This part carries the relief slide of a grinder's workhead and swivels 90° on the fixture below. Sizes in mm from the swivel face; x runs along the slide.

- Fixture: socket 60 x 13.5; three wedges, 7 below the face, bevelled 30° to its axis. Keep within a radius of 93.
- Roller ways, 100 long: the inner rails stand at height 26, backs at y ±16, with M5 screws at x ±25, y ±22. The outer rails move with the slide at the same height, from y ±31.6 to ±46.
- Slide: underside at 25.5, roof over the middle at 49. Its end plates, at x ±66, must stop it at -3 and +2.5.
- Return spring: 16 across, 43 long, axis at height 36.5, against the plate at x 66. Up to 324 N.
- A fixed post, 25 across, rises through the centre.

The ways are oiled weekly, and the oil must drain. Dry dust. We make 60 a year.

One central rib does three jobs: it backs both inner rails, houses the spring and stops the slide.

- **Rib:** 32 mm wide, its top at 48, 1 below the slide's roof. Its ends, at x -63.5 and 63, meet the end plates at +2.5 and -3, so no stop screws are needed.
- **Spring:** a 17 mm bore, 40 deep, keeps the push close to the height of the rollers. It leaves 10 mm of iron before the 26 mm hole for the post.
- **Rails:** they lie on a ledge 1 mm above the plate, and the slide clears the plate by 0.5.
- **Swivel:** a 59.94 mm spigot, 13 long, has a groove with a 30° flank, so the wedges pull the 106 mm face down.
- **Oil:** two shallow gutters lead to drain plugs.

The plate's corners sweep a radius of 85. The rails bring their own hardened tracks, so iron is enough. At 60 a year it is milled from continuous-cast bar, without a pattern.

CAD program (CadQuery, mm):

```python
"""Slide base. Its z = 0 lies 29 mm below the swivel face."""

import math
import cadquery as cq

WAY_OIL_HOLES = (6, 4, 3)
OIL_GROOVE_DEPTH = 1
SWIVEL_PLAY = 0.06
WEDGE_ANGLE = 30
WEDGE_GROOVE_W = 7
WEDGE_SLOPE = math.tan(math.radians(WEDGE_ANGLE))
DECK_Z = 29
RELIEF_WAY_Z = 54
RELIEF_TOP = 103
RELIEF_L = 132
SWIVEL_D = 110
RELIEF_RIB_W = 32
RELIEF_RIB_TOP = 77
RELIEF_RANGE = (-3, 2.5)
SPRING_Z = 65.5
SPRING_L = 43
ROLLER_WAY = (100, 30, 15)
WAY_HOLES = (50, 6, 9.5, 5.2)
WAY_YS, WAY_ZS = (RELIEF_RIB_W / 2, RELIEF_RIB_W / 2 + ROLLER_WAY[1]), (RELIEF_WAY_Z + 1, RELIEF_WAY_Z + 1 + ROLLER_WAY[2])
TORQUE_POST_HOLES = (26, 32)


def block(xs, ys, zs):
    """A box between the given limits."""
    return (
        cq.Workplane("XY", origin=(sum(xs) / 2, sum(ys) / 2, zs[0]))
        .rect(xs[1] - xs[0], ys[1] - ys[0])
        .extrude(zs[1] - zs[0])
    )


def both(half, middle=0):
    return middle - half, middle + half


def spigot(d, length, groove, z):
    """A dovetailed spigot that hangs from a face at z."""
    r, (near, far) = (d - SWIVEL_PLAY) / 2, both(WEDGE_GROOVE_W / 2, groove)
    root = r - WEDGE_GROOVE_W * WEDGE_SLOPE
    profile = [(0, 0), (r, 0), (r, near), (root, near), (r, far), (r, length - 0.5), (r - 0.5, length), (0, length)]
    return (
        cq.Workplane("XZ")
        .polyline([(u, z - v) for u, v in profile])
        .close()
        .revolve(360, (0, 0, 0), (0, 1, 0))
    )


INNER_WAY_SCREW_D, INNER_WAY_SCREW_L = 5, 20
OIL_PLUG_D, OIL_PLUG_L = 6, 10
OIL_PLUG = (42, -55.6, 47.5)
TAP_BEYOND = 3
RELIEF_RIB_XS = (RELIEF_RANGE[1] - RELIEF_L / 2, RELIEF_RANGE[0] + RELIEF_L / 2)  # its ends stop the slide
SLIDE_BASE_Z = DECK_Z + 4
SPRING_SEAT_D = 17

base = block(both(74), both(54), (SLIDE_BASE_Z, RELIEF_WAY_Z)).edges("|Z").fillet(16)
base = base.union(
    cq.Workplane("XY", origin=(0, 0, DECK_Z)).circle((SWIVEL_D - 4) / 2).extrude(SLIDE_BASE_Z - DECK_Z)
)
base = base.union(spigot(60, 13, 7, DECK_Z))
base = base.union(block(RELIEF_RIB_XS, both(sum(WAY_YS) / 2 - 1), (RELIEF_WAY_Z, WAY_ZS[0])))  # the inner rails lie on this ledge, against the rib
base = base.union(block(RELIEF_RIB_XS, both(WAY_YS[0]), (RELIEF_WAY_Z, RELIEF_RIB_TOP)))
base = base.cut(cq.Workplane("XY").circle(TORQUE_POST_HOLES[0] / 2).extrude(RELIEF_TOP))
base = base.cut(
    cq.Workplane("YZ", origin=(RELIEF_L / 2, 0, SPRING_Z)).circle(SPRING_SEAT_D / 2).extrude(-SPRING_L)
)

# each gutter from the plug that drains it
gutter = (
    cq.Workplane("XY", origin=(0, -WAY_YS[1], RELIEF_WAY_Z))
    .slot2D(2 * OIL_PLUG[0] + WAY_OIL_HOLES[1], WAY_OIL_HOLES[1])
    .extrude(-OIL_GROOVE_DEPTH)
)
drain = (
    cq.Workplane("XY", origin=(OIL_PLUG[0], -WAY_YS[1], RELIEF_WAY_Z))
    .circle(WAY_OIL_HOLES[2] / 2)
    .extrude(OIL_PLUG[2] - RELIEF_WAY_Z)
)
plug_hole = cq.Workplane("XZ", origin=OIL_PLUG).circle(OIL_PLUG_D / 2).extrude(-(OIL_PLUG_L + TAP_BEYOND))
for tool in (gutter, drain, plug_hole):
    base = base.cut(tool).cut(tool.rotate((0, 0, 0), (0, 0, 1), 180))

base = base.cut(
    cq.Workplane("XY", origin=(0, 0, WAY_ZS[1] - WAY_HOLES[3]))
    .rarray(WAY_HOLES[0], 2 * (WAY_YS[0] + WAY_HOLES[1]), 2, 2)
    .circle(INNER_WAY_SCREW_D / 2)
    .extrude(-(INNER_WAY_SCREW_L + TAP_BEYOND))
)

result = base
```
